One part on each side of a robotic mower's steel frame carries a drive unit. 600 are needed a year. Positions are from the drive axle.

- Frame: two 31.75 mm square tubes run fore and aft, from 76 to 108 mm below the axle and from 92 to 124 mm above. A post joins them 116 to 148 mm ahead. The part is fixed to their outer faces.
- A sheet wall starts 118.5 mm behind the axle.
- Drive unit: inserted from outside. Flange 180 mm, pilot 140 mm, six M8 screws on 160 mm, the first level with the axle, reaching 8 mm past the flange. A socket 28 mm wide stands up to 84 mm above the axle and must pass too.
- A 44 x 13 mm cross bar ends on the inner face, centred 166 mm ahead and 42 mm up, leaning back 20°.
- The machine is winched by this part: 1.6 kN.
- Wheel load: 2 kN, 429 mm outboard. Peak torque 480 N m.
- Outdoors, hosed down.

Everything meets this piece in one plane, so it is a flat plate, laser-cut from 7.94 mm S235 that welds to the tubes. It needs no tooling.

The wheel load gives 2000 × 0.429 = 858 N m. Of the six screws at 80 mm radius two are level with the axle and four stand 69 mm above or below it, so the worst ones pull 858 / (4 × 0.069) = 3.1 kN. The M8 threads are tapped straight into the plate, whose thickness is about one thread diameter, so no nuts are needed behind it.

The bore is 140.5 mm for the 140 mm pilot. A notch 30 mm wide opens it upward to 85 mm, so the socket passes with 1 mm to spare at each side and above.

Ahead of the post the plate grows a nose, 204 mm from the axle. It backs the end of the cross bar and holds a 28 mm towing eye with 13 mm of steel in front. At 1.6 kN that edge shears at about 8 MPa. Outside corners are rounded to 6 mm. The coat is masked at the threads.

CAD program (build123d, mm):

```python
"""Motor plate. x runs toward the tail, y up; the origin lies on the drive axle."""

import math
from build123d import *

HEAVY_T = 7.94
TUBE = 31.75


def sin(degrees):
    return math.sin(math.radians(degrees))


def cos(degrees):
    return math.cos(math.radians(degrees))


DRUM_R = 168
STUD_H = 50
AXLE_Z = DRUM_R + STUD_H
LOW_Z = 110
HIGH_Z = 310
FRAME_TOP = HIGH_Z + TUBE
MOTOR_PLATE_END = 118
NOSE_X = -132
BULKHEAD_X = 392
FRAME_X = (NOSE_X - TUBE / 2, BULKHEAD_X + TUBE / 2)
TOW_EYE, TOW_HOLE = (-177, 204), 28  # x from the axle, height from the ground (as are AXLE_Z, LOW_Z and HIGH_Z): to winch and lash the machine by
FLANGE_PCD = 160
MOTOR_HOLE = 140.5
SOCKET_NOTCH = (30, 85)


def ring_of(pcd, count, first=0):
    return [(pcd / 2 * cos(first + 360 * k / count), pcd / 2 * sin(first + 360 * k / count)) for k in range(count)]


def pierce(points, d):
    """Round holes in the sketch being drawn."""
    with Locations(*points):
        Circle(d / 2, mode=Mode.SUBTRACT)


low, high, (eye_x, eye) = LOW_Z - AXLE_Z, FRAME_TOP - AXLE_Z, (TOW_EYE[0], TOW_EYE[1] - AXLE_Z)
with BuildPart() as plate:
    with BuildSketch() as outline:
        Polygon((FRAME_X[0], low), (MOTOR_PLATE_END, low), (MOTOR_PLATE_END, high), (FRAME_X[0], high), (FRAME_X[0], high - 24), (eye_x, high - 40),
                (eye_x - 27, eye + 20), (eye_x - 27, eye - 22), (FRAME_X[0], eye - 42), align=None)
        fillet(outline.vertices(), 6)
        pierce([(0, 0)], MOTOR_HOLE)
        Rectangle(*SOCKET_NOTCH, align=(Align.CENTER, Align.MIN), mode=Mode.SUBTRACT)
        pierce(ring_of(FLANGE_PCD, 6), 8)
        pierce([(eye_x, eye)], TOW_HOLE)
    extrude(amount=HEAVY_T)

result = plate.part
```
